Each removable arm of a spraying drone plugs into a thin sheet stub on the hull. Design the fixed half of that coupling. Measure z outward from the stub's end; 0° is up, and angles run anticlockwise seen from the arm's side.

- Stub: bore 44.8, outside 46, with four 2.7 holes at z = -11.5, at 0, 90, 180 and 270°.
- Arm: a pilot of 39.92 enters as far as z = -7. It has two lengthwise slots 3.1 wide, at 90 and 180°, closed at z = 0.5. Its flange must stop at z = 18. The pilot carries an O-ring 37 x 1.5 in a groove of 37.6, from z = 12 to 14, which must seal in the coupling's fixed half.
- Union nut: M45 x 1.5 inside, engaged from z = 10.5 to 18. Its mouth is a plain bore of 45.6 from z = 4 to 10.5.
- The nut must not shake loose.
- A 22 x 9 connector passes through.
- Bending: 13.3 N m at z = 0, either way.
- Mist, dust and frequent changes by hand.
- 1,800 a year.

Thread, socket and skirt must share one axis, so I turn the sleeve from 6061-T6 bar, then mill and drill it. Anodising protects the running faces.

The skirt is 44.3 across and 16 long, which leaves 0.25 mm for glue in the stub. A ring of 52 stops it on the stub's end. The socket is 40 in bore and runs 25.5 deep, so the pilot carries the bending over its length. The bore squeezes the pilot's O-ring by 0.3, which keeps mist and dust out of the hull.

The thread is cut at 44.9 to leave play and room for the coating. Behind it a relief of 42.6 holds a 42 x 1.8 O-ring. The nut's plain bore squeezes it by 0.3, and the drag locks the nut. The wall under that relief is 1.3 mm and sees only about 8 MPa in bending.

Two holes of 2.98 take pressed 3 mm pins for the arm's slots. The inner end is 36 in bore to give four M2.5 screws thread; between them it is milled out to 42 to save mass.

The part in build123d (millimetres):

```python
"""Body sleeve."""

import math
from build123d import *

WALL = 0.6
SLEEVE_GAP = 0.25
STUB_R = 23
THREAD_D = 45
SPIGOT_D = THREAD_D - 0.1  # the male thread is cut small by its play and both coats
SKIRT_D, SKIRT_Z = 2 * (STUB_R - WALL - SLEEVE_GAP), -16
RING_D, RING_Z, SPIGOT_Z = 52, 3, 18
LAND_Z, RELIEF_D, RELIEF_Z = 4.5, 42.6, 7.5  # the relief holds an O-ring 42 x 1.8, whose drag locks the union nut
SOCKET_D, SOCKET_Z, SKIRT_BORE, SKIRT_POCKET_D = 40, -7.5, 36, 42
SCREW_LUG_W, POCKET_W = 5.5, 6.4  # the sleeve's thick inner end is milled away between the screws
KEY_D = 3
KEY_Z = -2
KEY_ANGLES = (90, 180)
STUB_SCREW_Z = -11.5
SLEEVE_SCREW_D = 2.5
SCREW_ANGLES = (0, 90, 180, 270)
LEAD_IN = 0.5


def radial_seat(radius, z, angle):
    """A place on a round wall about z, with its own z pointing outward."""
    return Rot(0, 0, angle) * Pos(radius, 0, z) * Rot(0, 90, 0)


def between_screws(bore):
    """Four pockets that open a sleeve's thick end to that bore, and leave a lug for each screw."""
    radius = (bore - POCKET_W) / 2
    start = math.degrees(math.asin((SCREW_LUG_W + POCKET_W) / 2 / radius))
    with BuildSketch() as pockets:
        with BuildLine(mode=Mode.PRIVATE):
            middle = CenterArc((0, 0), radius, start, 360 / len(SCREW_ANGLES) - 2 * start)
        with PolarLocations(0, len(SCREW_ANGLES)):
            SlotArc(middle, POCKET_W)
    return pockets.sketch


pockets = between_screws(SKIRT_POCKET_D)
with BuildPart() as part:
    with BuildSketch(Plane.XZ):
        Polygon([(d / 2, z) for d, z in [
            (SKIRT_BORE, SKIRT_Z), (SKIRT_D - 2 * LEAD_IN, SKIRT_Z), (SKIRT_D, SKIRT_Z + LEAD_IN), (SKIRT_D, 0),
            (RING_D - 2 * LEAD_IN, 0), (RING_D, LEAD_IN), (RING_D, RING_Z - LEAD_IN), (RING_D - 2 * LEAD_IN, RING_Z),
            (SPIGOT_D, RING_Z), (SPIGOT_D, LAND_Z), (RELIEF_D, LAND_Z), (RELIEF_D, RELIEF_Z),
            (SPIGOT_D, RELIEF_Z), (SPIGOT_D, SPIGOT_Z - 1), (SPIGOT_D - 2, SPIGOT_Z),
            (SOCKET_D + 2 * LEAD_IN, SPIGOT_Z), (SOCKET_D, SPIGOT_Z - 3 * LEAD_IN), (SOCKET_D, SOCKET_Z), (SKIRT_BORE, SOCKET_Z)]], align=None)
    revolve(axis=Axis.Z)
    with BuildSketch(Plane.XY.offset(SKIRT_Z)):
        add(pockets)
    extrude(amount=SOCKET_Z - SKIRT_Z, mode=Mode.SUBTRACT)
    with Locations([radial_seat(SKIRT_D / 2, STUB_SCREW_Z, a) for a in SCREW_ANGLES]):
        Cylinder(SLEEVE_SCREW_D / 2, 14, mode=Mode.SUBTRACT)
    with Locations([radial_seat(SKIRT_D / 2, KEY_Z, a) for a in KEY_ANGLES]):
        Cylinder(KEY_D / 2 - 0.01, 6, mode=Mode.SUBTRACT)

result = part.part
```
